A palletizing cell's cabinet has a service door, which needs something to close against on all four sides, so that its foam seal keeps dust out and its quarter-turn lock has something to pull on. The bay between the welded steel posts and rails is 440 mm wide and 616 mm high; from its lower left corner the door covers 18 to 437 mm across and 86 to 622 mm up, its back is flush with the posts' outer faces, and the seal on it is 8 mm wide and 3 mm thick when squeezed. The lock's axis is at 45 mm across and 356 mm up, its 18 mm wide cam reaches 35 mm to the left, hands and tools need at least 350 × 450 mm of clear opening, and 100 are needed a year.

The door needs a continuous flat face 3 mm behind its back. One laser-cut frame gives that without joints in the sealing face; four separate strips would have to be lined up in the weld jig. I cut it from 5 mm S235, which welds straight to the posts and rails. The welds go on its back, because the seal runs within 1 mm of the top rail and a bead in front would lie under it.

The outside is 438 × 614 mm, 1 mm less than the bay on each side. A welded frame can easily come out 1 mm small, and a stop of the bay's full 440 × 616 mm would have no play and might not go in. The strip above is 9 mm wide and just carries the seal, so the stop stands on 1 mm shims while it is welded; straight on the bottom rail, it would leave 1 mm of the seal over the gap above. The weld on the back must run all round, because dust would otherwise get past the seal through the 1 mm gap. The opening is 399 × 510 mm, so the frame laps the door by 10 mm at the sides and below, enough for the 8 mm seal with 1 mm to spare on each side. The strips differ in width because the door isn't centred in the bay: 27 mm on the lock side, 12 on the hinge side, 95 below and 9 above. The 27 mm strip also lets the cam reach 18 mm behind it. The opening's corners have a 3 mm radius.

CAD program (build123d, mm):

```python
"""Door stop, seen from outside. x is counted from the cabinet's middle and y from the floor, so the bay's lower left corner is at (190, 94); the seal bears on the face at z = 5."""

from collections import namedtuple
from build123d import *

G_EIGHTH = 9.73  # ISO 228 G1/8
PITCH = {2: 0.4, 2.5: 0.45, 3: 0.5, 4: 0.7, 5: 0.8, 6: 1, 8: 1.25, G_EIGHTH: 0.907, 10: 1.5, 12: 1, 16: 1.5, 20: 1.5}  # M12 to M20 are fine threads
DECK_Z = 750
TUBE = 40
FRAME_Z = 54
END_POST = 650
MID_POST = 170
TOP_RAIL_Z = DECK_Z - TUBE / 2
BOTTOM_RAIL_Z = FRAME_Z + TUBE / 2
DOOR_Y = (208, 627)
DOOR_Z = (180, 716)
DOOR_LAP = 10
DOOR_STOP_THICK = 5
DOOR_STOP_PLAY = 1  # on each side, in the welded bay; the weld on the back closes it
DOORWAY_Y, DOORWAY_Z = (DOOR_Y[0] + DOOR_LAP, DOOR_Y[1] - DOOR_LAP), (DOOR_Z[0] + DOOR_LAP, TOP_RAIL_Z - TUBE / 2 - DOOR_LAP)


def hole_profile(h):
    r, core = h.d / 2, (h.d - PITCH[h.d]) / 2 if h.thread else 0
    mouth = [(h.head[0] / 2, 1), (h.head[0] / 2, -h.head[1]), (r, -h.head[1])] if h.head else [(h.sunk / 2 + 1, 1), (r, r - h.sunk / 2)] if h.sunk else [(r, 1)]
    if 0 < h.thread < h.depth:
        return [(0, 1), *mouth, (r, -h.thread), (core, -h.thread), (core, -h.depth), (0, -h.depth - 0.36 * core)]
    return [(0, 1), *mouth, (r, -h.depth), (0, -h.depth)]


def drill(*groups):
    for h in groups:
        tool = Solid.revolve(Plane.XZ * Face(Wire.make_polygon(hole_profile(h))), 360, Axis.Z)
        add([h.plane * Pos(x, y) * tool for x, y in h.spots], mode=Mode.SUBTRACT)


def pad(plane, wide, long, corner_radius, high, at=(0, 0), mode=Mode.ADD):
    """A rectangle with round corners, drawn along the plane's normal."""
    with BuildSketch(plane) as outline:
        with Locations(at):
            RectangleRounded(wide, long, corner_radius)
    extrude(outline.sketch, high, dir=plane.z_dir, mode=mode)


Plate = namedtuple("Plate", "corners radius thick cut drilled", defaults=((), ()))


def between(x, y):
    return [(x[0], y[0]), (x[1], y[0]), (x[1], y[1]), (x[0], y[1])]


def make_plate(plate):
    with BuildPart() as sheet:
        with BuildSketch() as outline:
            Polygon(*plate.corners, align=None)
            fillet(outline.vertices(), plate.radius)
        extrude(amount=plate.thick, dir=(0, 0, 1))
        drill(*plate.cut, *plate.drilled)
    return sheet.part


def doorway(grow, high, mode=Mode.ADD):
    """The stop frame's opening, grown all round."""
    pad(Plane.XY, DOORWAY_Y[1] - DOORWAY_Y[0] + 2 * grow, DOORWAY_Z[1] - DOORWAY_Z[0] + 2 * grow, 3 + grow, high, (sum(DOORWAY_Y) / 2, sum(DOORWAY_Z) / 2), mode)


with BuildPart() as frame:
    add(make_plate(Plate(between((MID_POST + TUBE / 2 + DOOR_STOP_PLAY, END_POST - TUBE / 2 - DOOR_STOP_PLAY), (BOTTOM_RAIL_Z + TUBE / 2 + DOOR_STOP_PLAY, TOP_RAIL_Z - TUBE / 2 - DOOR_STOP_PLAY)), 5, DOOR_STOP_THICK)))
    doorway(0, DOOR_STOP_THICK, Mode.SUBTRACT)

result = frame.part
```
